We need 120 a year of a brace that keeps an upright driver plate square to the deck of a screwdriving head, on the deck's far edge. Taking the plate's rear face and the deck's top as datum, the plate is 12 mm thick and 57 high, its side edge lies 4 mm inside the deck's edge and has M3 threads 6 mm ahead of the datum at heights of 19 and 44, and the deck, whose edge the brace may not overhang, ends at the plate's front face and has 3.4 mm holes from below at 26 and 54 mm ahead, 3 mm in from its edge. A 0.7 kg driver stands on the plate with its centre about 100 mm behind it, and the head may lie in any position while it is handled.

With the head lying flat, the driver's moment is 0.7 × 9.81 × 0.1 = 0.7 N m. Over a height of 56 mm that is about 12 N, shared with whatever braces the other side, so stiffness and room for screws matter more than strength.

A triangular web milled from 6061-T6 does this. It is 6 mm thick, so the M3 threads in its foot, 6.5 mm deep, have metal on both sides. The foot is 65 mm long and the web 56 mm high. A triangular window with 2 mm corners takes out weight and leaves 12 mm above the deck.

The last 12 mm are recessed by 2 mm on the inner face. The driver plate's edge lies in that recess, and 4 mm of web remain outside it, level with the deck's edge. Two countersunk M3 screws go through there and end flush.

CAD program (CadQuery, mm):

```python
"""Far gusset."""

import cadquery as cq

HALF = 31  # half the frame's width
PITCH = 0.5
CLEARANCE = 3.4
COUNTERSINK = 6.8
DRILL_POINT = 0.3  # height of a 118 degree point, in diameters
DECK_TOP = 127
DECK_END = 246
MOUNT_T = 12
MOUNT_Y1, MOUNT_Y = DECK_END + MOUNT_T, DECK_END + MOUNT_T / 2
GUSSET_T, GUSSET_TOE, GUSSET_TOP = 6, 193, 183
GUSSET_X, MOUNT_HALF = HALF - GUSSET_T / 2, 27  # the plate lies in a rebate of each gusset
GUSSET_OUTLINE = [(GUSSET_TOE, DECK_TOP), (MOUNT_Y1, DECK_TOP), (MOUNT_Y1, GUSSET_TOP), (235, GUSSET_TOP), (GUSSET_TOE, 133)]
GUSSET_WINDOW = [(204, 139), (238, 139), (238, 175)]
GUSSET_FOOT_YS, GUSSET_SIDE_ZS = (204, 232), (146, 171)
TAP_D, TAP_DEPTH = 3, 6.5

web = cq.Workplane("YZ").polyline(GUSSET_OUTLINE).close().extrude(GUSSET_T / 2, both=True)
for (y, z), radius in zip(GUSSET_OUTLINE[2:], (3, 4, 2)):
    web = web.edges(cq.selectors.NearestToPointSelector((0, y, z))).fillet(radius)

window = (
    cq.Workplane("YZ")
    .polyline(GUSSET_WINDOW).close()
    .extrude(GUSSET_T, both=True)
    .edges("|X").fillet(2)
)
web = web.cut(window)

# seat of the driver plate
seat = (
    cq.Workplane("YZ", origin=(GUSSET_X - MOUNT_HALF, 0, 0))
    .moveTo(DECK_END, DECK_TOP)
    .rect(MOUNT_T, GUSSET_TOP - DECK_TOP, centered=False)
    .extrude(GUSSET_T)
)
web = web.cut(seat)

# countersunk holes from the outer side
outside = cq.Plane(origin=(-GUSSET_T / 2, MOUNT_Y, 0), xDir=(0, -1, 0), normal=(-1, 0, 0))
web = (
    web.copyWorkplane(cq.Workplane(outside))
    .pushPoints([(0, z) for z in GUSSET_SIDE_ZS])
    .cskHole(CLEARANCE, COUNTERSINK, 90)
)

# tapped holes in the foot; each ends in the drill's point
core, core_depth = TAP_D - PITCH, TAP_DEPTH + 2 * PITCH
tapped = (
    cq.Workplane("XZ")
    .polyline([
        (0, 0),
        (TAP_D / 2, 0),
        (TAP_D / 2, TAP_DEPTH),
        (core / 2, TAP_DEPTH),
        (core / 2, core_depth),
        (0, core_depth + DRILL_POINT * core),
    ])
    .close()
    .revolve(360, (0, 0), (0, 1))
)
for y in GUSSET_FOOT_YS:
    web = web.cut(tapped.translate((0, y, DECK_TOP)))

result = web.translate((0, -MOUNT_Y1, -DECK_TOP))
```
